Inside the back pad of a drum stool we need a stiff core, 8,000 a year. The finished pad is 346 mm wide, 126 mm high and 72 mm thick, and curves round the player: its rear face has a radius of 850 mm.

A steel plate, 110 x 60 mm and curved to the same 850 mm, lies against the outside of the pad's rear, with 1 mm of cover between it and your part. Four M8 screws pass through the plate at ±42 mm across and ±18 mm up from the pad's middle, square to the curve. They go into tee nuts that need 10 mm holes and reach 9.5 mm deep.

Foam is glued round the front and the edges, and the player mustn't feel the core through it. He leans back with 400 N in the middle, or 200 N about 145 mm to one side.

A flat core would leave the foam thin in the middle or at the ends: over 290 mm the pad's curve is 12 mm deep. So I press veneers in a heated mould to one radius, 849 mm at the rear face, which follows the steel plate with the cover between them. Plywood also holds glue and tee nuts.

It is 12 mm thick, enough for the 9.5 mm nuts. At 290 x 84 mm it ends 28 mm short of the pad at each side and 21 mm at top and bottom, and that foam hides its edges.

The end load decides the strength. From 145 mm out to the screws at 42 mm the lever is 103 mm, so 200 N gives 20.6 Nm. Through the two holes there the modulus is (84 - 20) x 12² / 6 = 1,536 mm³, and the stress about 13 MPa, which plywood carries.

The four 10 mm holes are drilled after pressing, each square to the curve, so the screws seat flat on the plate.

CAD program (CadQuery, mm):

```python
"""Back board."""

from math import degrees
import cadquery as cq

CLOTH = 1
TEE_HOLE = 10
PAD_R = 850
BACK_BOARD_W, BACK_BOARD_H, BACK_BOARD_T = 290, 84, 12
PAD_SCREWS = [(y, z) for y in (-42, 42) for z in (-18, 18)]
PAD_AXIS = (-PAD_R, 0, 0), (-PAD_R, 0, 1)


def curved(section, half_angle):
    """A section swept along the curve of the backrest, whose rear face passes through the origin."""
    body = section.revolve(2 * half_angle, (-PAD_R, 0, 0), (-PAD_R, 1, 0))
    return body.rotate(*PAD_AXIS, -half_angle)


machined = True

section = cq.Workplane("XZ").center(-CLOTH - BACK_BOARD_T / 2, 0).rect(BACK_BOARD_T, BACK_BOARD_H)
section = cq.Workplane("XZ").add(section.ctx.pendingWires).toPending()
board = curved(section, degrees(BACK_BOARD_W / 2 / PAD_R))
if machined:
    for y, z in PAD_SCREWS:
        hole = (
            cq.Workplane("YZ", origin=(-CLOTH - BACK_BOARD_T / 2, 0, z))
            .circle(TEE_HOLE / 2)
            .extrude(BACK_BOARD_T, both=True)
        )
        board = board.cut(hole.rotate(*PAD_AXIS, degrees(y / PAD_R)))

result = board
```
